Two cameras in a drone's nose ball must tilt together and keep their aim. Design the frame that holds them, with x along the tilt axis, z along the line of sight and y across both. The day camera, 210 g, is 46 mm square about the origin, with its edges along z rounded to 4 mm, and has two M3 threads in its +y face at x = ±10. The thermal camera, 30 g and 21 mm square, sits with its back at z = 8, centred at y = -48, with two M2 threads at x = ±8 and a lead from the middle of its back. Two hollow trunnions bear on faces at x = ±33, with 12 mm pilots and M3 screws at y = ±12; leads come in through the left one, at x = +33. Front and rear ball shells screw on at x = ±26, y = ±32. The ball leaves a radius of 64 mm and a width of 72 mm. Launch gives 4 g. Forty a year.

Aim depends on the two trunnion seats being in line, so I mill the frame from one piece of aluminium and ream both 12 mm seats in one set-up, with the frame stood on edge.

It is a ring 66 × 78 mm and 16 mm deep round the day camera. The opening is level with the camera's +y face, and two screws through the 16 mm top bar pull the camera against it. The sides have 0.3 mm of room and are 9.7 mm thick, enough for the pilots and the M3 threads.

A tongue 26 mm wide runs down to y = -57 for the thermal camera, with two screw holes and a 6 mm hole for its lead. The 16 mm depth puts its front face at z = 8. A notch 6 mm deep in the back of one side lets the leads out of the hollow trunnion. Four M3 threads go right through, so front and rear shells share them.

CAD program (CadQuery, mm):

```python
"""Tilt frame. z is the line of sight, x points to the left trunnion."""

import cadquery as cq

CLEAR = {2: 2.4, 2.5: 2.9, 3: 3.4, 4: 4.5, 5: 5.5, 6: 6.6, 8: 9}
FRAME_HALF, FRAME_DEPTH, FRAME_TOP, SHELL_SCREW, TRUNNION_SCREW = 33, 16, 39, (26, 32), 12
DAY_CAMERA = (46, -26, 52)
THERMAL_Z = -48

TRUNNION_PILOT = (12, 2)
THERMAL_SCREWS = [(side * 8, THERMAL_Z) for side in (1, -1)]
CAMERA_SCREW_YS, THERMAL_LEAD_HOLE = (10, -10), 6
LEAD_NOTCH = (30, 3.6, 6)  # how far out, half height, depth


def tilt_frame_outline():
    return cq.Workplane("XY").workplane(offset=-FRAME_DEPTH / 2).polyline([
        (-FRAME_HALF, FRAME_TOP), (-FRAME_HALF, -FRAME_TOP),
        (-13, -FRAME_TOP), (-13, -57), (13, -57), (13, -FRAME_TOP),
        (FRAME_HALF, -FRAME_TOP), (FRAME_HALF, FRAME_TOP),
    ]).close()


def camera_opening():
    half = DAY_CAMERA[0] / 2
    return (
        cq.Workplane("XY", origin=(0, -0.25, 0))
        .box(2 * half + 0.6, 2 * half + 0.5, FRAME_DEPTH)
        .edges("|Z").fillet(3.5)
    )


def lead_notch():
    return (
        cq.Workplane("XY", origin=(15, -LEAD_NOTCH[1], -FRAME_DEPTH / 2))
        .box(LEAD_NOTCH[0] - 15, 2 * LEAD_NOTCH[1], LEAD_NOTCH[2], centered=False)
        .edges("|Z").fillet(3.5)
    )


part = (
    tilt_frame_outline().extrude(FRAME_DEPTH)
    .edges("|Z").edges("not(<X or >X or <Y)").fillet(6)
    .edges("|Z").edges("<X or >X or <Y").fillet(4)
    .cut(camera_opening())
    .cut(lead_notch())
)

part = (
    part.faces(">Z").workplane(origin=(0, 0, 0))
    .rarray(2 * SHELL_SCREW[0], 2 * SHELL_SCREW[1], 2, 2).hole(3)
    .faces(">Z").workplane(origin=(0, 0, 0))
    .pushPoints(THERMAL_SCREWS).hole(CLEAR[2])
    .faces(">Z").workplane(origin=(0, 0, 0))
    .pushPoints([(0, THERMAL_Z)]).hole(THERMAL_LEAD_HOLE)
)

trunnion_pilots = cq.Workplane("YZ").circle(TRUNNION_PILOT[0] / 2).extrude(FRAME_HALF, both=True)
trunnion_screws = (
    cq.Workplane("YZ")
    .pushPoints([(TRUNNION_SCREW, 0), (-TRUNNION_SCREW, 0)])
    .circle(3 / 2).extrude(FRAME_HALF, both=True)
)
camera_screws = (
    cq.Workplane("XZ", origin=(0, FRAME_TOP, 0))
    .pushPoints([(x, 0) for x in CAMERA_SCREW_YS])
    .circle(CLEAR[3] / 2).extrude(20)
)

result = part.cut(trunnion_pilots).cut(trunnion_screws).cut(camera_screws)
```
